We need a holder for the bar that keeps a sofa from sliding back on our test machine, 120 a year.

Take the deck surface as zero height. Two slots, 10 mm wide and 220 mm apart, run front to rear in the deck, with M8 nuts sliding beneath them. The holder must move along these slots over 520 mm and lock anywhere. The bar lies on the deck in front of it. The bar's rear face is upright, 40 mm high, with M8 nuts running in a slot 20 mm above the deck; it has to slide sideways past the holder and lock too.

The sofa pushes the bar rearward with up to 600 N, 20 mm above the deck and up to 480 mm to one side of the holder's middle. The holder must not stand higher than the bar. Technicians reset it by hand for each sofa.

One face on the deck and one against the bar make an angle. I saw 260 mm of equal angle, 40 × 40 × 5 mm, in 6063-T6. Its upright leg ends level with the bar.

Each leg has two 9 mm holes, 220 mm apart and 20 mm from the heel. Below they meet the deck slots, and in front the bar's slot, so both adjustments lock with M8 screws.

Friction holds the depth. At 20 N m an M8 screw clamps with about 12.5 kN and, at a friction of 0.15, resists 1.9 kN. With 600 N acting 480 mm to one side, the nearer deck screw must hold 600 × 590 / 220 = 1.6 kN. That also tips the angle with 1.6 kN × 20 mm = 32 N m, or 64 MPa across half of the base leg at its holes, 121 mm wide and 5 mm thick.

After drilling in a jig it is tumbled, because hands meet its edges, and anodised.

The model, in CadQuery:

```python
"""Stop angle."""

import cadquery as cq

CELL = 40
JOIST_X = (-1100, -880, -660, -440, 0, 440, 660, 880, 1100)
STOP_JOISTS = JOIST_X[5:7]
STOP_ANGLE = (260, 40, 5)

STOP_SCREWS = STOP_JOISTS[1] - STOP_JOISTS[0]

length, leg, t = STOP_ANGLE

piece = (
    cq.Workplane("YZ")
    .polyline([(0, 0), (leg, 0), (leg, t), (t, t), (t, leg), (0, leg)])
    .close()
    .extrude(length / 2, both=True)
)

flat_holes = (
    cq.Workplane("XY")
    .pushPoints([(-STOP_SCREWS / 2, leg / 2), (STOP_SCREWS / 2, leg / 2)])
    .circle(9 / 2)
    .extrude(t)
)
upright_holes = (
    cq.Workplane("XZ")
    .pushPoints([(-STOP_SCREWS / 2, CELL / 2), (STOP_SCREWS / 2, CELL / 2)])
    .circle(9 / 2)
    .extrude(-t)
)

result = piece.cut(flat_holes).cut(upright_holes)
```
